- One spring holds two knife blades, one at each end of the handle, both open and shut. It also forms the handle's back and the blades' open stop.
- Datum: midway between the blade pivots, which lie at (±38.5, 0); y points to the back.
- It hangs on one 2.4 mm pin at (0, 2.5), in a slot 3.0 mm wide.
- Each tang has flats 3.6 mm from its pivot and a round end of radius 4.25. The flats end 2.1 mm behind the pivot. A shut blade also rests on the spring with its kick, a rounded foot about 10 to 12.5 mm inward of the pivot.
- An open blade follows the back, at 3.7° to the x axis. Its shoulder stands 4.5 mm outward of the pivot and its back 6.5 mm above it.
- The handle's back is a hollow arc of radius 600 through y = 5.3.
- Edges of shut blades pass at y = 0.3 where x = 19, and at -2.5 where x = 0.
- A nail 33 to 40 mm from the pivot should need 5 to 20 N.
- A hard cut pushes 940 N endwise on it.
- 5,000 openings, in damp. 100,000 a year.

Aiming at about 11.5 N at the nail, the force on the tang must be 11.5 × 33 / 2.1, or some 180 N. The arms are set 1.4° past the flats to give it, an estimate to be tested.

Each arm is a beam from the pin. It is 5.5 mm high there and tapers to about 2.9 mm over the tang, so that it bends along its whole length. Riding over the round end lifts it another 0.65 mm, from 0.94 to 1.59 mm, which raises the force to about 300 N. Beside the pin hole that makes about 300 × 38.5 / 13.5 = 860 MPa. Stainless 420 at 48 HRC stands this, but the life needs a test.

Flat wire set edgewise already has the full height, so only the taper is cut away. After hardening, the faces are ground to 2.96 mm, for 0.04 mm of play. So are the seats, flat for about 12.5 mm inward from each pivot, and the square ends that stop the blades. A 15 mm radius blends each seat into the arm.

The part in OpenSCAD (millimetres):

```openscad
/*
Back spring, drawn with both arms lifted, as it sits on half-open blades.

It is not made to this shape: free, each arm lies 2.4 degrees further toward its tang, which is LIFT and the 1.4 degrees of set.
*/

$fn = 96;

BACK_Y = 5.3;
BACK_R = 600;
SLOT = 3;
PLAY = 0.04;  // beside tangs and springs: the pivots are riveted over a shim
SPRING_T = SLOT - PLAY;
PIVOT = [38.5, 0];
CENTRE = [0, 2.5];
CENTRE_HOLE = 2.5;
SPINE = 6.5;
SHOULDER = 4.5;
TANG_FLAT = 3.6;
TANG_R = 4.25;
OPEN = asin(PIVOT.x / BACK_R);  // an open blade runs on in line with the back
SPRING_H = 5.5;
SEAT = 14;     // the ground flat for tang and kick
BLEND_R = 15;  // the radius behind it
LIFT = (TANG_R - TANG_FLAT) / PIVOT.x * 180 / PI;  // degrees that an arm rises from a tang's flat to its round end

ARC_STEPS = 48;
eps = 0.01;

function turn(p, a) = [p.x * cos(a) - p.y * sin(a), p.x * sin(a) + p.y * cos(a)];

function flip(p) = [-p.x, p.y];

// A point of the lifted right arm, given by the x and y at which it meets an open blade.
function on_arm(x, y) = CENTRE + turn(PIVOT - CENTRE + turn([x, y], OPEN), LIFT);

// Points of an arc from a up to, but without, b; it bulges to the left of its way if r > 0, else to the right.
function arc(a, b, r) =
    let (
        d = b - a,
        half = norm(d) / 2,
        left = [-d.y, d.x] / norm(d),
        c = (a + b) / 2 - sign(r) * sqrt(r * r - half * half) * left,
        start = atan2(a.y - c.y, a.x - c.x),
        sweep = -2 * sign(r) * asin(half / abs(r))
    )
    [for (i = [0 : ARC_STEPS - 1])
        let (t = start + sweep * i / ARC_STEPS)
        c + abs(r) * [cos(t), sin(t)]];

// On an open or shut blade an arm lies flush with the back.
module spring_outline() {
    corner = on_arm(SHOULDER, SPINE);
    nose = on_arm(SHOULDER, TANG_FLAT);
    seat = on_arm(-SEAT, TANG_FLAT);
    back = [0, BACK_Y];
    belly = seat.y - (BACK_Y - SPRING_H);
    belly_r = (seat.x * seat.x + belly * belly) / (2 * belly);

    // blends the inner corners: behind both seats and at the middle of the back
    offset(r = -BLEND_R)
        offset(delta = BLEND_R)
            polygon(concat(
                arc(corner, back, BACK_R),
                arc(back, flip(corner), BACK_R),
                [flip(corner), flip(nose)],
                arc(flip(seat), seat, -belly_r),
                [seat, nose]
            ));
}

difference() {
    linear_extrude(SPRING_T)
        spring_outline();
    translate([CENTRE.x, CENTRE.y, -eps])
        cylinder(d = CENTRE_HOLE, h = SPRING_T + 2 * eps);
}
```
